- Centres a gripper plate on a robot's tool flange each time it is mounted.
- Datum: the joint between the two.
- Plate side: an aluminium recess, 40 mm across and 4 mm deep. The disc stays in it for good.
- Flange side: a 40 H7 steel pilot, 11 mm deep. Screw heads on its floor stand 5 mm high.
- Screws and a separate pin carry torque and pull; the disc only locates sideways.
- The plate must go on and off by hand, with coolant about.
- One for each robot, 400 a year.

The disc needs two fits on one nominal diameter: tight in the plate and free in the flange. So it has 40.03 mm over the 4 mm that are pressed into the plate, and 39.96 mm over the part that enters the flange.

That part stands out 5 mm. The screw heads leave 6 mm of the pilot free, so there is 1 mm of clearance and the plate always seats on its face, not on the disc. Both ends have a 0.5 mm chamfer to lead them in.

A spigot turned from the plate itself would waste a thick blank and would be soft aluminium against steel. A C45 disc wears less with repeated mounting. Both diameters are turned from bar in one chucking, which keeps them on one axis.

The model, in CadQuery:

```python
"""Centring disc."""

import cadquery as cq

PLAY = 0.04  # comes off every pilot and spigot
TIGHT = 0.03  # comes off the seats of pressed rings and pins, and onto pressed shafts
LEAD = 0.5  # lead-in chamfer

TOOL_PILOT = 40

# pressed into the plate
result = (
    cq.Workplane("XY")
    .circle((TOOL_PILOT - PLAY) / 2)
    .extrude(-5)
    .faces(">Z")
    .workplane()
    .circle((TOOL_PILOT + TIGHT) / 2)
    .extrude(4)
    .faces("<Z or >Z")
    .edges()
    .chamfer(LEAD)
)
```
